- Braces the foot of a robot's upright column against its steel base plate, one on each side. A single central bolt already clamps the column down, but cannot be trusted to stop it turning.
- Column side face: 60 mm wide, with a 10 mm slot down its middle. An M6 slot nut sits 47 mm above the plate.
- Base plate: M6 threads 22 and 47 mm out from that face, in line with the slot.
- Load: a visitor leaning on a hand held out sideways puts 60 N on it, 847 mm from the column's axis. With the raised arm's weight, that gives about 60 N m of bending at the foot. A pull on that hand also twists the column.
- Dry, indoors, under a skirt.
- Ten a year.

Two faces at right angles and three screws call for a piece of angle. At ten a year I saw it from stock 60 x 60 x 6 mm extrusion in 6063-T6 and drill it in a jig; a bent or welded bracket would only add work.

I cut it 40 mm wide, which fits within the column's 60 mm face. Three 6.6 mm holes take the M6 screws: two in the foot, one in the upright leg. Two screws in the foot keep the gusset itself from swivelling, so the pair locks the column against twist.

For strength I ignore the central bolt. Two gussets share 60 N m / 47 mm, or 638 N each. That bends the foot by 638 x 44 = 28.1 N m at the inner hole, where (40 - 6.6) x 6² / 6 = 200 mm³ is left: 140 MPa. The alloy yields at about 170 MPa or more.

The part in CadQuery (millimetres):

```python
"""Column gusset. A length of angle"""

import cadquery as cq

CLEAR = {3: 3.4, 4: 4.5, 5: 5.5, 6: 6.6, 12: 13.5}
GUSSET, GUSSET_HOLES = (60, 40, 6), (22, 47)

leg, width, wall = GUSSET
gusset = (
    cq.Workplane("XZ")
    .polyline([(0, 0), (leg, 0), (leg, wall), (wall, wall), (wall, leg), (0, leg)])
    .close()
    .extrude(width / 2, both=True)
    .copyWorkplane(cq.Workplane("XY"))
    .pushPoints([(x, 0) for x in GUSSET_HOLES])
    .circle(CLEAR[6] / 2)
    .cutBlind(wall)
    .copyWorkplane(cq.Workplane("YZ"))
    .pushPoints([(0, GUSSET_HOLES[1])])
    .circle(CLEAR[6] / 2)
    .cutBlind(wall)
)

result = gusset
```
